Inside a steel control cabinet, about 13 kg of electrical gear needs something to be screwed to. It must be possible to change any unit from the front with one tool.

Heights count from the cabinet's underside, widths from its centre line, in mm. The cabinet is 401 wide inside. The support goes on the rear wall, where an opening for cables begins at a height of 843. Keep 55 free at each side for wiring.

What it carries:
- three mounting rails with M5 screws at ±122, at heights of 115, 250 and 445
- two servo drives with M5 screws at -70 and 25, at heights of 582 and 828

The M5 screws are 10 long and pass through 1 to 3 of the gear's own metal. Twelve cabinets a year.

The screws need nuts that nobody has to hold, and room for their tips. So the mounting face must stand off the rear wall.

A sheet with both long edges turned back does that in one piece. I laser-cut 2.28 mm S235 and fold two 16 mm edges, which are welded to the wall. Behind the face 13.7 mm remain. A 4 mm weld nut fits there, and a 10 mm screw through 1 mm of rail comes out only 6.7 mm. The folds also stiffen the sheet, though 130 N of gear ask little of it.

The face is 274 mm wide. That takes the screws at ±122 and leaves 63 mm beside it for wiring. It runs from 50 to 842 mm, just under the cable opening. All ten holes are 7.1 mm, for the nuts. A hexagon M5 weld nut to DIN 929 has a 7 mm collar that centres it in the sheet. A 5.5 mm hole would clear the M5 screws, but it would be 1.5 mm too small for the collar, and the nut couldn't seat for welding.

The model, in CadQuery:

```python
"""Cabinet chassis. Its face lies at z = 0, its edges turn toward +Z; X runs up the cabinet."""

import math
import cadquery as cq

GAUGE_13 = 2.28
WELD_NUT_HOLE = 7.1  # takes the 7 mm collar of an M5 weld nut, DIN 929
CHASSIS_SECTION, CHASSIS_Z = [(-137, 16), (-137, 0), (137, 0), (137, 16)], (50, 842)
DIN_Z = (115, 250, 445)
DIN_HOLES = (-122, 122)
AMPLIFIER_Z, AMPLIFIER_H, AMPLIFIER_X = 705, 230, (-70, 25)


def mid(size, centre=0):
    return centre - size / 2, centre + size / 2


def grid(us, vs):
    return [(u, v) for u in us for v in vs]


def bend_radius(thickness):
    return math.ceil(1.3 * thickness)


AMPLIFIER_HOLES = grid(AMPLIFIER_X, mid(AMPLIFIER_H + 16, AMPLIFIER_Z))

inner = [(y - math.copysign(GAUGE_13, y), max(z, GAUGE_13)) for y, z in CHASSIS_SECTION]

plate = (
    cq.Workplane("YZ")
    .workplane(offset=CHASSIS_Z[0])
    .polyline(CHASSIS_SECTION + inner[::-1])
    .close()
    .extrude(CHASSIS_Z[1] - CHASSIS_Z[0])
)

# inside of the bends, then outside
plate = plate.edges("|X").edges(">>Z[1]").fillet(bend_radius(GAUGE_13))
plate = plate.edges("|X").edges("<Z").fillet(bend_radius(GAUGE_13) + GAUGE_13)

holes = (
    cq.Workplane("XY")
    .pushPoints(grid(DIN_Z, DIN_HOLES) + [(z, u) for u, z in AMPLIFIER_HOLES])
    .circle(WELD_NUT_HOLE / 2)
    .extrude(GAUGE_13)
)

result = plate.cut(holes)
```
